On each wheel axle of our robot, a sleeve keeps the wheel's bearing away from the hull. Measured outward from the hull wall, it fills the space from 6 to 24 mm on an M5 bolt, which comes in from the wheel's side.

At 6 mm it meets another sleeve, of PA6, 9.4 mm outside and 5.2 mm inside. At 24 mm it presses on the inner ring of a ball bearing, which is 5 mm inside and 8.5 mm outside. The bearing's shield begins just outside that ring and is set back 0.3 mm. The outer ring turns, and its face begins at 12.6 mm diameter; the sleeve must never touch it.

The bolt clamps the stack with 350 N for the life of the robot. The sleeve itself stands still, indoors and dry. There are ten in each robot, or 20,000 a year.

A plain sleeve in this number is cheapest moulded, on a single core pin. PA6 is tough, but it creeps under steady clamping. The contact with the bearing's inner ring is the smallest: π/4 × (8.5² − 5.2²) = 36 mm², so 350 N gives about 10 N/mm². That doesn't crush PA6, but over years of load its stiffness falls to about half. The steel bolt hardly stretches and can't follow, so the clamping sinks to roughly 175 N: a PA6 sleeve doesn't keep the 350 N for life. Before it is made, it must change to aluminium, turned straight, 9.5 mm outside, 5.2 mm inside and 18 mm long, and the other sleeve must change to aluminium too.

The length is 18 mm. The outside is 9.5 mm at the hull end and tapers by 0.6 degrees of draft to 9.1 mm at the bearing. That covers the whole inner ring and stays well inside the turning outer ring; the shield's setback keeps it clear too.

The bore is 5.2 mm at the bearing end, close to the bolt, so the sleeve stays central where it matters. It widens with the draft toward the hull end. The 0.3 mm lead-in there only breaks the edge: the bolt enters at the bearing end, and its tapered tip finds the bore by itself.

The model, in CadQuery:

```python
"""Long spacer. z = 0 is its hull end, 6 mm out from the hull wall; z points outward, to the bearing."""

from math import radians, tan
import cadquery as cq

LEAD_IN = 0.3
SPACER_D = 9.5
SPACER_BORE = 5.2
LONG_SPACER = 18
DRAFT = 0.6


def turned(*outline):
    """A solid of revolution about z from its half section (radius, z)."""
    return cq.Workplane("XZ").polyline(outline).close().revolve(360, (0, 0, 0), (0, 1, 0))


length = LONG_SPACER

lean, bore = length * tan(radians(DRAFT)), SPACER_BORE / 2

result = turned((bore + lean + LEAD_IN, 0), (SPACER_D / 2, 0), (SPACER_D / 2 - lean, length), (bore, length), (bore + lean, LEAD_IN))
```
